- Spacer between a small ball bearing and the steel plate beside it, at the suspension pivots and castor wheels of a patrol robot.
- From the bearing's face (datum) to the plate is 5 mm. At two of the eight places the plate stands 0.5 mm farther off, and a shim ring, 18 mm across, fills that gap.
- The bearing's inner ring is 17.1 mm across at its face; the outer ring begins at 22.9. The outer ring turns or swings; the inner ring, this part and the plate stand still.
- An M12 bolt passes through and clamps the stack with about 10 kN.
- Mud and spray reach the joint.
- 1,200 a year.

It may press only on the inner ring, yet should bear broadly on the plate. So it has two diameters. A nose of 17 mm, 1 mm long, meets the inner ring. Behind it a flange of 24 mm fills the rest of the 5 mm. The flange overhangs the bearing's seal with a 1 mm gap, which keeps coarse dirt off without touching the outer ring.

The bore is 12.2 mm, a close slide on the bolt. After its small chamfers, the nose has about 83 mm² of contact, so 10 kN presses it at 121 MPa; the plate sees about 33 where no shim lies between.

At 1,200 a year the part suits a bar lathe: turned, drilled and parted off from free-cutting steel, then zinc plated against the spray.

CAD program (CadQuery, mm):

```python
"""Pivot collar."""

import cadquery as cq

COLLAR = 5
SHOULDER = 1
SHOULDER_DIAMETER = 17
OUTSIDE_DIAMETER = 24
BORE = 12.2
EDGE = 0.3


def make_pivot_collar():
    body = (
        cq.Workplane("XY")
        .circle(SHOULDER_DIAMETER / 2)
        .extrude(SHOULDER)
        .union(
            cq.Workplane("XY", origin=(0, 0, SHOULDER))
            .circle(OUTSIDE_DIAMETER / 2)
            .extrude(COLLAR - SHOULDER)
        )
        .cut(cq.Workplane("XY").circle(BORE / 2).extrude(COLLAR))
    )
    # Square outer corners get a lead-in chamfer; the inner corner under the collar stays sharp.
    return (
        body.edges("%CIRCLE")
        .filter(lambda e: e.radius() > SHOULDER_DIAMETER / 2 + 0.1 or abs(e.Center().z - SHOULDER) > 0.1)
        .chamfer(EDGE)
    )


result = make_pivot_collar()
```
